- Carries the tilting drive head of a rotary evaporator on its lift carriage, and gives the slope lock its grip. Millimetres run forward from the carriage's front face.
- Carriage: 16 mm bore, 42 deep; a vertical 6 mm pin crosses it 16 behind the face.
- Column: the axle passes a slot 26 wide, from 2 to 8.
- Head: 25 mm bore from 18 to 84.
- Lock: at 71 a wedge shoe is pushed inward with 940 N. It spans radii 7.2 to 12.2, is 5.9 wide inside and flares 25° a side. Friction 0.15.
- Keeper: an M5 screw in the head, at 28, reaches to 9 from the axis. At middle slope it stands 29° from straight down, toward the condenser. It must stop the tilt 15° each way and keep the head on.
- Hold 6.3 Nm of tilt.
- Water, ethanol, acetone.
- 3,000 a year.

The lock has to hold 6.3 Nm, and two grips share it.

- **Groove:** its flanks match the shoe's 25°. The 13 mm root stays clear of the shoe, so the flanks take the push: 940 x 0.15 x 9.7 / sin 25° = 3.2 Nm.
- **Journal:** the 24.95 mm journal ends at 48, 23 mm short of the groove. The push therefore levers it against the 30 mm of bore it fills, with (53 + 23) / 30 = 2.53 times the force: 2.53 x 940 x 0.15 x 12.5 = 4.5 Nm. Beyond 48 the axle is 24.5 mm, so that only the journal bears.

The cross pin takes 6.3 Nm / 16 mm = 394 N at each side of the spigot.

A milled cross slot, 11.2 mm long, stops the 5 mm screw at 15° each way; its 5.2 mm width keeps the head from sliding off. The 22 mm neck leaves 2 mm a side in the column.

The piece is round apart from slot and pin hole, so it is turned. Stainless 303 needs no coating against water and solvent.

The model, in CadQuery:

```python
"""Tilt axle. Its z runs backward, from an origin 8 mm in front of the carriage's front face; its y points to the keeper
screw at middle slope. The keeper screw runs in the cross slot, which limits the tilt.
The groove overhangs the journal, so the shoe's push also locks the journal in the head's bore."""

from math import radians, tan
import cadquery as cq

CARRIAGE_Y = (8, 50)
SLANT = 29
AXLE_D, SPIGOT_D, NECK_D, AXLE_END, JOURNAL_END, CROSS_PIN_Y = 25, 16, 22, -73, -40, 24
VEE_R = 6.5
VEE_W = 5.2
VEE_ANGLE = 25
KNOB_Y = -63
KEEPER_Y = -20
KEEPER_SLOT = (11.2, 5.2, 5)


def vee(r, side):
    """A point on a flank of the axle's groove, measured from the groove's middle."""
    return r, side * (VEE_W / 2 + (r - VEE_R) * tan(radians(VEE_ANGLE)))


JOURNAL_R, RELIEF_R = AXLE_D / 2 - 0.025, AXLE_D / 2 - 0.25
AXLE_GROOVE = [(r, KNOB_Y + y) for r, y in (vee(RELIEF_R, -1), vee(VEE_R, -1), vee(VEE_R, 1), vee(RELIEF_R, 1))]
AXLE_TIP = [(RELIEF_R - 1, AXLE_END), (RELIEF_R, AXLE_END + 1), *AXLE_GROOVE,
            (RELIEF_R, JOURNAL_END - 1), (JOURNAL_R, JOURNAL_END)]
AXLE_ROOT = [(JOURNAL_R, -6), (NECK_D / 2, -4), (NECK_D / 2, CARRIAGE_Y[0]), (SPIGOT_D / 2 - 0.015, CARRIAGE_Y[0]),
             (SPIGOT_D / 2 - 0.015, CARRIAGE_Y[1] - 3), (SPIGOT_D / 2 - 1, CARRIAGE_Y[1] - 2)]

axle = (
    cq.Workplane("XZ")
    .polyline([(0, AXLE_END), *AXLE_TIP, *AXLE_ROOT, (0, CARRIAGE_Y[1] - 2)])
    .close()
    .revolve(360, (0, 0, 0), (0, 1, 0))
)

keeper_slot = (
    cq.Workplane("XY")
    .box(KEEPER_SLOT[0], KEEPER_SLOT[2], KEEPER_SLOT[1])
    .edges("|Y")
    .fillet(2.55)
    .translate((0, AXLE_D / 2 - KEEPER_SLOT[2] / 2, KEEPER_Y))
)

cross_hole = (
    cq.Workplane("XZ", origin=(0, 0, CROSS_PIN_Y))
    .circle(6 / 2)
    .extrude(SPIGOT_D, both=True)
    .rotate((0, 0, 0), (0, 0, 1), -SLANT)
)

result = axle.cut(keeper_slot).cut(cross_hole)
```
